Two battery packs ride at the foot of an equipment rack, in a watertight housing of a small underwater vehicle. They need a support that also warns of water. Coordinates are from the housing's axis, x through one rod.

- Packs: each 90 mm along x, 62 along y and 1.6 kg, side by side, corners rounded 6.5 mm. A pad presses them from above.
- Rods: M5 threads in their lower ends, at radius 88 and 0, 120 and 240 degrees. M5 x 20 cap screws come from below; their heads are 5 mm high.
- Housing: a 200 mm bore round the support, the floor 2 mm below it.
- Leak probe at (-72, -10): M6, 7 mm of thread, bare pins reaching 11.5 mm below its seat. The pins must end close above the floor without being touched.
- Out of the housing, the rack stands on this part.
- Must not conduct. Two a year.

It must insulate and can be simple, so I mill it from HDPE plate, working from both sides. A disc 196 mm across leaves 2 mm all round in the 200 mm bore.

The plate is 12 mm thick because of the probe: its pins reach 11.5 mm down and so end 0.5 mm inside the flat underside. They hang in a well 22 mm across and 5 mm deep, which leaves the 7 mm above it for the M6 thread. A 3 mm hole beside the thread lets air out of the well; otherwise a bubble could keep rising water off the pins.

The packs share one pocket, 91 x 125 mm and 8 mm deep, with 0.5 mm of play at each side and 4 mm of floor. Its 6.5 mm corners match the packs and suit a 12 mm cutter.

Each rod screw's head sits in a counterbore 6 mm deep, 1 mm below the surface, so the rack stands flat on a bench.

The part in FreeCAD (millimetres):

```python
"""Battery tray."""

import math
import FreeCAD as App
import Part
from FreeCAD import Vector

CLEAR = {3: 3.4, 4: 4.5, 5: 5.5}
COUNTERBORE = 9  # for an M5 cap head
ROD_R = 88
ROD_SPOTS = [(ROD_R * math.cos(math.radians(a)), ROD_R * math.sin(math.radians(a))) for a in (0, 120, 240)]
PACK_L = 90
PACK_W = 62
TRAY_D, TRAY_T, TRAY_POCKET = 196, 12, 8
TRAY_CBORE = 6
MOTOR_PACKS = (-PACK_W / 2, PACK_W / 2)
PROBE_AT = (-72, -10)
PROBE_D = 6
PROBE_THREAD, PROBE_WELL_D, WELL_VENT_D, WELL_VENT_OFF = 7, 22, 3, 8.5
TRAY_NEST_R, WELL_VENT_AT = 6.5, (PROBE_AT[0], PROBE_AT[1] + WELL_VENT_OFF)


def tray_nest(packs):
    """The middle across the tray, then length and width."""
    return sum(packs) / len(packs), PACK_L + 1, len(packs) * PACK_W + 1


def hole(x, y, d):
    """A drill right through the tray."""
    return Part.makeCylinder(d / 2, TRAY_T + 2, Vector(x, y, -1))


def bore(x, y, d, depth):
    """A flat-bottomed bore up from the underside."""
    return Part.makeCylinder(d / 2, depth + 1, Vector(x, y, -1))


packs = MOTOR_PACKS

middle, length, width = tray_nest(packs)
tray = Part.makeCylinder(TRAY_D / 2, TRAY_T)

nest = Part.makeBox(length, width, TRAY_POCKET,
                    Vector(-length / 2, middle - width / 2, TRAY_T - TRAY_POCKET))
corners = [e for e in nest.Edges if e.BoundBox.ZLength > TRAY_POCKET / 2]
tray = tray.cut(nest.makeFillet(TRAY_NEST_R, corners))

for x, y in ROD_SPOTS:
    tray = tray.cut(hole(x, y, CLEAR[5]))
    tray = tray.cut(bore(x, y, COUNTERBORE, TRAY_CBORE))

tray = tray.cut(hole(*PROBE_AT, PROBE_D))
tray = tray.cut(bore(*PROBE_AT, PROBE_WELL_D, TRAY_T - PROBE_THREAD))
tray = tray.cut(hole(*WELL_VENT_AT, WELL_VENT_D))

result = tray.removeSplitter()
Part.show(result)
```
